The closing springs of a prosthetic hand push on a crank arm through a strut. We need the pin between the two.

Measure from the arm's inner face. The arm is steel, 4.76 mm thick, with a 5 mm hole. The strut's plastic eye is 8 mm wide with a 5.1 mm bore, and its middle must run at 10.05 mm. The eye turns on the pin at every grip, must not rub on the arm, and has to come off for service while the pin stays put.

The strut pushes square to the pin with up to 188 N, always on the overhung end. Soft skin and a guard are close outside, so nothing may reach past 17 mm. Order quantity is 1,500 a year.

An overhung pin bends most at the arm's outer face, 5.3 mm from the middle of the eye. That gives 188 × 5.3 = 1,000 N mm, or 81 MPa in a 5 mm section. Tempered 42CrMo4 carries this with a wide margin and gives the plastic eye a hard track. It is turned and nickel plated.

The seat is 5.03 mm, a press fit through the full thickness of the arm. A 7 mm shoulder, 1.1 mm long, stops the pin at depth and holds the eye off the arm. The journal beyond it is 4.98 mm, so the eye turns freely.

A groove, 3.2 mm in diameter, takes a snap clip just outside the eye, with 0.15 mm of play on each side. It lies beyond the load, so it doesn't weaken the pin. The end stands 1 mm past the clip, at 15.8 mm.

The model, in CadQuery:

```python
"""Spring pin."""

import cadquery as cq

RUN = 0.02
PLAY = 0.25
END_PLAY = 0.2
LEAD = 0.3
PRESS = 0.03
LEVER_T = 4.76
BUSH_L = 4
BUSH_FLANGE_T = 1
PIN_TIP = 1
CLIP_GROOVE_D = 3.2
CLIP_T = 0.6
CLIP_PLAY = 0.15
GROOVE_PLAY = 0.05
STRUT_EYE_D = 8
POST_D = 5
POST_SHOULDER_D = 7
FRAME_X = -9.5
FRAME_GAP = 24
SPRING_X = 16
INNER_X1 = FRAME_X + FRAME_GAP / 2
ARM_X = INNER_X1 - BUSH_FLANGE_T + BUSH_L + END_PLAY + PLAY
STRUT_X0, STRUT_X1 = SPRING_X - STRUT_EYE_D / 2 - CLIP_PLAY, SPRING_X + STRUT_EYE_D / 2 + CLIP_PLAY

clip_groove = (
    cq.Workplane("XY", origin=(0, 0, STRUT_X1 - ARM_X))
    .circle(POST_SHOULDER_D / 2)
    .circle(CLIP_GROOVE_D / 2)
    .extrude(CLIP_T + GROOVE_PLAY)
)

result = (
    cq.Workplane("XY")
    .circle((POST_D + PRESS) / 2)
    .extrude(LEVER_T)
    .faces(">Z")
    .workplane()
    .circle(POST_SHOULDER_D / 2)
    .extrude(STRUT_X0 - ARM_X - LEVER_T)
    .faces(">Z")
    .workplane()
    .circle((POST_D - RUN) / 2)
    .extrude(STRUT_X1 + CLIP_T + PIN_TIP - STRUT_X0)
    .faces("<Z or >Z")
    .edges()
    .chamfer(LEAD)
    .cut(clip_groove)
)
```
